- Holds down the edge of the glass-fibre bandage that keeps the magnets on a servo motor's rotor. One is needed at each end, 3,000 a year.
- Seat: the bandage's edge on the lip of an aluminium end plate, 74.7 diameter over the bandage and 7 long, measured from the lip's end face.
- Beyond those 7 the bandage rises in a cone to 76.7 diameter.
- The lip is 68 inside and stands 4 off the plate's solid disc, and its end face is free to bear on.
- The finished rotor is passed through a stator bore of 78.
- Turns at 3,000 rpm, at up to about 130 °C, beside the winding and its stray field.
- Must not loosen when warm.

The ring runs in the stray field at the end of the core, so it is 304, which is not magnetic. It is turned from tube in one chucking, as bar would mostly become chips.

The bore is 74.64, which leaves 0.06 of shrink on the bandage. Some 50 K of heating opens it that far, and a little more lets it slip on. If the ring took all the stretch it would see 0.06 / 74.64 × 193,000 = 155 MPa when cold. The aluminium lip grows more than the steel, so the grip rises with heat: at 130 °C the shrink is 0.06 + 74 × 110 × (23.6 − 17.3) / 1,000,000 = 0.11, and all of that in the ring would be 0.11 / 74.64 × 193,000 = 284 MPa, which soft 304 does not bear. The lip hardly gives, as it stands only 4 off a solid disc, so the ring gets nearly all of that. Soft 304 yields at about 150 when that warm, so the first hot run stretches the ring for good by about 0.05, and of the 0.06 only some 0.01 is left when cold. A ring that then warms 8 K ahead of the lip is loose, so 304 misses the need.

The ring must be turned from 6061-T6 aluminium tube instead, to the same sizes. That is not magnetic either, and it grows with the lip, so the shrink stays 0.06 and the stress 0.06 / 74.64 × 69,000 = 55 MPa, cold or warm, where the metal bears over 200. Some 35 K of heating then opens it by the 0.06.

The wall is 1 thick, giving 76.64 outside: just under the bandage's 76.7, and 0.68 a side inside the stator bore. A flange 1 thick turns in to 68 and stops on the lip's end, so the ring covers exactly the 7 mm seat. A slim lead-in, 0.3 by 0.6, keeps its edge from shaving the glass.

The model, in CadQuery:

```python
"""Securing ring. z = 0 is its outer end."""

import cadquery as cq

LEAD_IN = 0.6
BANDAGE_T = 0.35
LIP_OD = 74
LIP_ID = 68
RING_L, RING_WALL, RING_SHRINK = 8, 1, 0.06

RING_BORE = LIP_OD + 2 * BANDAGE_T - RING_SHRINK

bore = RING_BORE / 2
ring = (
    cq.Workplane("XZ")
    .polyline([(LIP_ID / 2, 0), (bore + RING_WALL, 0), (bore + RING_WALL, RING_L), (bore + LEAD_IN / 2, RING_L), (bore, RING_L - LEAD_IN),
               (bore, RING_WALL), (LIP_ID / 2, RING_WALL)])
    .close()
    .revolve(360, (0, 0, 0), (0, 1, 0))
)

result = ring
```
